Please design the top closure between the two guide rails of a drive bay. It must also stop the sliding carrier from tipping up by more than about 0.6 mm.

From the middle of the front face (y rearward, z up), the rails' inner faces are at x ±55.4 and the bay's top at z 20.55. The carrier is 110.2 mm wide with its top at z 14.05. When home it reaches back to y 193, and it leaves through the front, so nothing may stand in its path. Its rear edge can arrive slightly raised.

The front moulding's rear edge is at y 5, with pockets open from y 2 for something 1 mm thick at x ±54.9, between z 15.85 and 18. Each rail wall is 1 mm thick and has a 4.2 mm hole at y 198.2, z 12. The rear panel's top flange starts at y 195.3. The bay must screen the drive. Quantity: 20,000 a year.

The carrier needs guiding from above along its length, so the lid's sides turn down and then inward as two lips. Their undersides are at z 14.65, 0.6 mm over the carrier, and they run from y 14 to 186. The front ends turn up at 25 degrees over 6 mm, to take in a raised rear edge.

Along the sides only 1.9 mm stays flat between the two bends, too little for an M3 screw. The front is therefore held by two tips in the moulding's pockets, and the rear by two ears behind the carrier. Each ear has an M3 collar, 4 mm outside and 0.9 mm high. It sits in the rail's 4.2 mm hole and locates the lid before the screw goes in.

Material is 1 mm galvanised steel, for screening without a later coating. It is made in a progressive die, fed along its length. The flanges close round a horn and the next feed slides them off, which the inward lips would otherwise prevent.

CAD program (CadQuery, mm):

```python
"""Lid. Its turned-in lips are the carrier's upper guides. Nothing that holds it lies in the carrier's way."""

from math import cos, radians, sin, tan
import cadquery as cq

WIDTH = 146
HEIGHT = 41.1
SIDE, TOP = WIDTH / 2, HEIGHT / 2
SHEET, BEND = 1, 1  # thickness and inside radius
CORNER = SHEET + BEND
BEZEL_D = 5
SEAM_Y = 195
RAIL_X = 55.4
RELIEF = 1.2
RUNNER_X = 50.5
LEAD_IN = 25
LIP_Y, LIP_RAMP = (14, 186), 6  # the lid's lips
LID_TIP_Z, LID_EAR_Y, LID_EAR_Z, LID_SCREW = (15.85, 18), (193.8, 201.5), 8.5, (198.2, 12)
M3 = 3
FACE = 2
CARRIER_H = 28.1
HEADROOM = 0.6  # under the lid's lips
TRAY_Z = CARRIER_H / 2
LID_COLLAR_H = 0.9  # they also locate the lid in the rails


def span(x, y, z):
    """A block from x[0] to x[1], from y[0] to y[1] and from z[0] to z[1]."""
    return cq.Workplane(origin=(x[0], y[0], z[0])).box(
        x[1] - x[0], y[1] - y[0], z[1] - z[0], centered=False
    )


def bent(sheet, inside, outside):
    """Round a bend of the sheet, given a point on its inside and outside edges."""
    sheet = sheet.edges(cq.selectors.NearestToPointSelector(outside)).fillet(CORNER)
    return sheet.edges(cq.selectors.NearestToPointSelector(inside)).fillet(BEND)


lip = TRAY_Z + HEADROOM + SHEET / 2  # middle of the lip's sheet
wall = (RAIL_X - SHEET, RAIL_X)
length = (BEZEL_D, SEAM_Y)

lid = span((-RAIL_X, RAIL_X), length, (LID_TIP_Z[0], TOP)).edges("|Y and >Z").fillet(CORNER)
lid = lid.cut(
    span((-wall[0], wall[0]), length, (LID_TIP_Z[0], TOP - SHEET)).edges("|Y and >Z").fillet(BEND)
)

# lips between bend reliefs, their front ends turned up
lid = lid.cut(span((-SIDE, SIDE), (LIP_Y[0] - RELIEF, LIP_Y[1] + RELIEF), (0, lip + CORNER)))

low, high = lip - SHEET / 2, lip + SHEET / 2
guide = (
    cq.Workplane("XZ", origin=(0, LIP_Y[0], 0))
    .polyline([
        (RUNNER_X, low),
        (wall[1], low),
        (wall[1], TOP - CORNER),
        (wall[0], TOP - CORNER),
        (wall[0], high),
        (RUNNER_X, high),
    ])
    .close()
    .extrude(LIP_Y[0] - LIP_Y[1])
)
lip_middle = sum(LIP_Y) / 2
guide = bent(guide, (wall[0], lip_middle, high), (wall[1], lip_middle, low))

angle = radians(LEAD_IN)
bend_y = LIP_Y[0] - 1
miter = SHEET / 2 * tan(angle / 2)
tip_y, tip_z = bend_y - LIP_RAMP, lip + LIP_RAMP * tan(angle)
dy, dz = SHEET / 2 * sin(angle), SHEET / 2 * cos(angle)
ramp_w = RAIL_X - CORNER - 0.5 - RUNNER_X
ramp = (
    cq.Workplane("YZ", origin=(RUNNER_X, 0, 0))
    .polyline([
        (LIP_Y[0], low),
        (bend_y - miter, low),
        (tip_y - dy, tip_z - dz),
        (tip_y + dy, tip_z + dz),
        (bend_y + miter, high),
        (LIP_Y[0], high),
    ])
    .close()
    .extrude(ramp_w)
)
ramp_middle = RUNNER_X + ramp_w / 2
ramp = bent(ramp, (ramp_middle, bend_y + miter, high), (ramp_middle, bend_y - miter, low))

# tips that sit in the bezel, and ears for the screws behind the carrier
tip = span(wall, (FACE + 0.5, BEZEL_D), LID_TIP_Z)
ear = span(wall, LID_EAR_Y, (LID_EAR_Z, LID_TIP_Z[1]))

# drawn collars, tapped M3
collar = cq.Workplane("YZ", origin=(RAIL_X, *LID_SCREW)).circle((M3 + SHEET) / 2).extrude(LID_COLLAR_H)
tap = cq.Workplane("YZ", origin=(RAIL_X, *LID_SCREW)).circle(M3 / 2).extrude(2 * SHEET, both=True)
ear = ear.union(collar).cut(tap)

for part in (guide.union(ramp), tip, ear):
    lid = lid.union(part).union(part.mirror("YZ"))

result = lid
```
